A flat lead of three 1.3 mm wires runs along the outside of a robot's leg and must stay close to it while the joints at both ends bend, yet slide lengthwise. The leg's wall is 3.3 mm thick there and has two 2.3 mm holes, 16 mm apart. The holder has to go on by hand from outside, without tools, and let the lead's plug, 8.3 by 3.8 mm, be drawn through when a lead is replaced. We need 12,000 a year.

Two holes and no tools suggest a saddle with two snap legs. Nylon is tough enough to spring, and the mould simply parts through the middle of the clip.

The opening is 4.8 mm high, 12.8 mm wide at the wall and 9 mm under the roof. The plug passes, and the lead lies loose enough to slide.

Each leg is 1.2 mm square, with a 0.7 mm barb on its outer side that catches 3.35 mm down, just past the wall. To enter the hole it must bend inward by about 0.6 mm, and the hole leaves just that room. The leg alone would strain by about 9 %, so the arched saddle has to bend with it. The snap is to be tested with nylon that has taken up moisture. Sloped barb tips guide the legs in.

CAD program (FreeCAD, mm):

```python
"""Cable clip. A springy saddle whose two barbed legs snap through the wall of the robot's leg; z = 0 is the wall's outer face."""

import FreeCAD as App
import Part
from FreeCAD import Vector

GRID = 8  # half the distance between the wall's two holes
ARM_T = 3
CLIP_H = 6
CLIP_W = 4
CLIP_T = 1.2
CLIP_BARB = 0.7


def both_halves(half):
    return [*half, *[(-u, v) for u, v in reversed(half)]]


def prism(points, start, end):
    corners = [Vector(x, start, z) for x, z in points]
    outline = Part.makePolygon([*corners, corners[0]])
    return Part.Face(outline).extrude(Vector(0, end - start, 0))


heel, catch = GRID + 0.85, -ARM_T - 0.35
clip = prism(both_halves([(GRID - 3.5, CLIP_H - CLIP_T), (GRID - 1.6, 0), (GRID + 2, 0), (GRID + 2, 1.4), (GRID - 0.8, 1.4), (GRID - 2.7, CLIP_H)]), -CLIP_W / 2, CLIP_W / 2)
for way in (1, -1):
    leg = [(heel - CLIP_T, 0), (heel, 0), (heel, catch), (heel + CLIP_BARB, catch), (heel + CLIP_BARB, catch - 0.2), (heel - 0.1, catch - 1), (heel - CLIP_T, catch - 1)]
    clip = clip.fuse(prism([(way * x, z) for x, z in leg], -CLIP_T / 2, CLIP_T / 2))

result = clip.removeSplitter()
Part.show(result)
```
